- Part: the outer side plate of a robot's tracked flipper. It carries the swinging torque from the shaft to the flipper. 40 a year.
- Root, at the origin: a 56 mm shaft flange with six M5 threads on a 22 mm radius, a centre screw M5, and two 4 mm dowel bores on a 15 mm radius. Peak torque is 110 N m, reversing, and no play may develop.
- Tip, at x = 300: an axle flange with six M4 threads on a 17 mm radius. It must shift 1.2 mm each way along the flipper to tension the belt. The axle's M4 screw, 1.2 mm off centre, moves across by as much.
- Edges: M4 threads at x = 48, 150 and 252, y = ±60.
- Belt: its teeth reach in to 66.6 mm from the line of the axles, its back lies at 74 mm, and the ground at 82 mm. The plate should keep it from wandering sideways.
- It scrapes along rubble.

The torque decides the material. Should the screws ever slip, two dowels 30 mm apart carry 110 / 0.030 = 3.7 kN each. On a 4 mm hole in 2 mm sheet that is 458 MPa. 7075 yields at 503; 6061, at about 276, would not do.

Play would hammer those holes out. They are drilled small, then reamed in one pass through plate and flange with the two screwed together, and the dowels are pressed in. The price is that plate and flange stay a marked pair.

The outline is 444 x 144 mm with round ends of 72 mm radius. That covers the belt's teeth, so the plate guides the belt, yet stays 2 mm inside its back and off the ground.

At the tip the six screw holes are slots lengthwise and the axle's is a slot across. The sheet is cut by laser and black anodised.

CAD program (CadQuery, mm):

```python
"""Outer plate. Its dowels' holes are reamed through the shaft flange as well, with the two screwed together; they are marked, and stay a pair."""

import math
import cadquery as cq

FLIPPER = 300
CLEAR = {2.5: 2.9, 3: 3.4, 4: 4.5, 5: 5.5, 6: 6.6}
SHEET = 2
FLIPPER_R = 72
ROOT_RING_R = 22
TIP_RING_R = 17
DOWEL_R = 15
DOWEL_D = 4
DOWEL_SEAT = DOWEL_D - 0.02  # pressed
TAKE_UP = 1.2  # the tip axle is a crank of this throw, which tensions the belt; its screws stand so far off the middle of their ring
CRANK_PLAY = 0.2
EDGE_Y, EDGE_PITCH = 60, 102


def polar(radius, *angles):
    return [(radius * math.cos(math.radians(a)), radius * math.sin(math.radians(a))) for a in angles]


def moved(spots, x=0, y=0):
    return [(u + x, v + y) for u, v in spots]


def ring(radius, count, start=0, centre=0):
    return moved(polar(radius, *[start + 360 * k / count for k in range(count)]), centre)


ROOT_SPOTS, DOWEL_SPOTS = ring(ROOT_RING_R, 6, 30), ring(DOWEL_R, 2, 60)
TIP_SPOTS = ring(TIP_RING_R, 6, 30, FLIPPER)
EDGE_SPOTS = [(FLIPPER / 2 + k * EDGE_PITCH, e * EDGE_Y) for e in (1, -1) for k in (-1, 0, 1)]


def flipper_outline(pin):
    # The tip's ring of screws slides along the flipper, and the axle's crank pin across it, in slots under the screws' heads
    return (
        cq.Workplane("XY")
        .pushPoints([(FLIPPER / 2, 0)])
        .slot2D(FLIPPER + 2 * FLIPPER_R, 2 * FLIPPER_R)
        .pushPoints(TIP_SPOTS)
        .slot2D(2 * TAKE_UP + CLEAR[4], CLEAR[4])
        .pushPoints([(FLIPPER, TAKE_UP / 2)])
        .slot2D(TAKE_UP + pin + CRANK_PLAY, pin + CRANK_PLAY, 90)
    )


plate = (
    flipper_outline(4)
    .extrude(SHEET)
    .pushPoints(ROOT_SPOTS + [(0, 0)])
    .circle(CLEAR[5] / 2)
    .cutThruAll()
    .pushPoints(DOWEL_SPOTS)
    .circle(DOWEL_SEAT / 2)
    .cutThruAll()
    .pushPoints(EDGE_SPOTS)
    .circle(CLEAR[4] / 2)
    .cutThruAll()
)

result = plate
```
